A pair of rear-looking cameras on a drone measures distance by comparing two pictures, so one piece must hold them in line through knocks and from 0 to 40 °C. Measure from the midpoint between their axes, x sideways, y down and z forward: the axes are at x = ±24.7, each camera has a 6.5 mm square base, its corners rounded to 1.5 mm, from z = −0.4 to 2.1, and a plastic pod, whose neck measures 12.1 × 11.8 mm with walls of 1.1 mm, is to be bonded on at z = 0 round each camera. The frame offers two downward-facing bosses at (±7.5, −0.4, 3.9) for 2 mm screws from below, and a post 4.2 mm across stands at x = 0, z = 6.6; 50,000 brackets are needed a year.

Distance depends on the angle between the two cameras, so stiffness and a steady shape decide. Plastic would creep and swell; A380 aluminium, die-cast, does neither at these temperatures.

The bracket is a flat bar 1.3 mm thick with a 6.6 mm square window at each end. A camera's base drops in with 0.05 mm a side and is bonded there, after being aligned in a jig. The metal above and outboard of the windows, and the bar where it runs inboard, also give the pods their bonding face. The necks' lower walls, which begin 0.2 mm below the bar's edge, and the upper half of their inboard walls meet no metal and stay unbonded.

A flat bar bends easily across its thickness, which would turn the cameras toward or away from each other, so a rib stiffens its middle 30 mm. It ends 3.2 mm forward, clear of the frame's post.

Two feet, 2 mm thick, stand close to the middle. Bending of the frame at its sides then hardly reaches the cameras. Their 2.2 mm holes run across the die's draw, so they are drilled in a jig.

CAD program (CadQuery, mm):

```python
"""Tail bracket. Keeps the backward cameras in line, and carries their pods."""

import cadquery as cq

RIB_DRAFT = 0.6
TAIL_POD_X = 24.7
TAIL_POD_Z = 40.5
TAIL_POD_Y = -80.7
TAIL_NECK = 2.1
TAIL_FACE, BRACKET_T, FOOT_T = TAIL_POD_Y + TAIL_NECK, 1.3, 2  # where the pods' necks end, and the thickness of the bar and of the feet
TAIL_SCREW = (7.5, -74.7, 40.9)
VISION_BASE = 6.5


def tail_bracket_casting():
    """z points forward from the pods' necks, and y down from the cameras' axes."""
    x, y, z = TAIL_SCREW[0], TAIL_POD_Z - TAIL_SCREW[2], TAIL_SCREW[1] - TAIL_FACE
    half, window = VISION_BASE / 2 + 1.35, VISION_BASE / 2 + 0.05
    inner, outer = TAIL_POD_X - half, TAIL_POD_X + 5.9

    right = [(inner, y - 0.2), (inner, -5.7), (outer, -5.7), (outer, half)]
    corners = right + [(-px, py) for px, py in reversed(right)]
    bar = (
        cq.Sketch()
        .polygon(corners + corners[:1])
        .vertices(cq.selectors.BoxSelector((-inner - 0.5, -6, -1), (inner + 0.5, 0, 1)))
        .fillet(1)
        .reset()
        .vertices(">X or <X")
        .fillet(1.5)
        .reset()
    )
    windows = (
        cq.Sketch()
        .push([(-TAIL_POD_X, 0), (TAIL_POD_X, 0)])
        .rect(2 * window, 2 * window)
        .reset()
        .vertices()
        .fillet(1.5)
        .reset()
    )

    rib = (
        cq.Workplane("XY", origin=(0, y + FOOT_T / 2, 1))
        .rect(30, FOOT_T - 0.4)
        .extrude(2.2, taper=1.5)
    )
    feet = (
        cq.Workplane("XY", origin=(0, y + FOOT_T / 2, 1))
        .pushPoints([(-x, 0), (x, 0)])
        .rect(4.8, FOOT_T + 0.06)
        .extrude(z + 1.3, taper=RIB_DRAFT)
    )
    return (
        cq.Workplane("XY")
        .placeSketch(bar)
        .extrude(BRACKET_T, taper=2)
        .union(rib)
        .union(feet)
        .cut(cq.Workplane("XY", origin=(0, 0, -0.1)).placeSketch(windows).extrude(2.1, taper=-1.5))
    )


foot_holes = (
    cq.Workplane("XZ", origin=(0, 0, TAIL_SCREW[1] - TAIL_FACE))
    .pushPoints([(-TAIL_SCREW[0], 0), (TAIL_SCREW[0], 0)])
    .circle(2.2 / 2)
    .extrude(FOOT_T + 0.5, both=True)
)

result = tail_bracket_casting().cut(foot_holes)
```
